Pairs of these links pull a platform toward a lever while letting it drift sideways. Taking the floor of the lever's groove as zero, the link stands in that groove, 2.64 mm wide and 0.7 mm deep, drawn down by an M1.6 screw that reaches 1.7 mm into it; the platform begins at 1.5 mm, with a 3.8 mm bore up to 17 mm and then a 3.4 mm bonding bore open to the outside at 20.5 to 22 mm. It carries up to 31 N either way along its length, and its far end moves 0.055 mm in each of two sideways directions at once while the lever tilts 3.5 mrad about a pivot 3.35 mm below the groove's floor, with as little resistance as possible and no play. A fitter inserts it from the platform's outside and must be able to hold it there and pull it out again. Yearly need: 3,600.

Stiff lengthwise and soft sideways means a stout rod with two thin necks, as far apart as the ends allow. The rod is 20.3 mm long and 3 mm thick, and its necks are 0.6 mm thick and 3 mm long with centres 10.7 mm apart.

The lever's tilt also carries the inner neck, 8.15 mm above the pivot, 0.029 mm sideways. In the plane of the tilt that neck bends by up to (0.055 + 0.029) / 10.7 + 0.0035 = 0.0114, or 11.4 mrad, and across it by 0.055 / 10.7, or 5.1 mrad. Together that is at most 12.5 mrad, roughly 370 MPa over the 2 mm between the root radii. The axial load adds 31 / 0.283 = 110 MPa. Stainless 17-4PH, aged to H900, is far stronger than that.

Flats 2.6 mm apart key in the groove, so the screw cannot wind up the necks while it is tightened. The 3.3 mm outer end is bonded, with at least 0.2 mm of epoxy round it. A second M1.6 thread in that end takes the fitter's handle.

It is turned from ground bar, and each end is tapped before its neck is cut, so that tapping never twists a neck.

The part in build123d (millimetres):

```python
"""Flexure rod. Stiff along its length, and free to lean at its two necks. The outer thread takes the fitter's handle."""

from build123d import *

SMALL = 1.6
ROD_D = 3
ROD_FLATS = 2.6
ROD_L = 20.3
ROD_TAP_DEPTH = 2.45
ROD_END, ROD_LEAD, NECK_D, NECK_L, NECK_R = 3.3, 0.25, 0.6, 3, 0.5
LOW = (Align.MIN, Align.MIN)
STANDING = (Align.CENTER, Align.CENTER, Align.MIN)


def span(x0, x1, y0, y1, radius=0):
    """A rectangle given by its sides."""
    with BuildSketch(mode=Mode.PRIVATE) as area:
        with Locations((x0, y0)):
            Rectangle(x1 - x0, y1 - y0, align=LOW)
        if radius:
            fillet(area.vertices(), radius)
    return area.sketch


with BuildPart() as rod:
    with BuildSketch(Plane.XZ):
        Rectangle(ROD_D / 2, ROD_L, align=LOW)
        for z in (ROD_END, ROD_L - ROD_END - NECK_L):
            add(span(NECK_D / 2, ROD_D, z, z + NECK_L, NECK_R), mode=Mode.SUBTRACT)
    revolve(axis=Axis.Z)
    rims = rod.edges().filter_by(GeomType.CIRCLE).sort_by(Axis.Z)
    chamfer([rims[0], rims[-1]], ROD_LEAD)
    Box(ROD_FLATS, 2 * ROD_D, ROD_L, align=STANDING, mode=Mode.INTERSECT)
    with Locations((0, 0, 0), (0, 0, ROD_L)):
        Hole(SMALL / 2, ROD_TAP_DEPTH)

result = rod.part
```
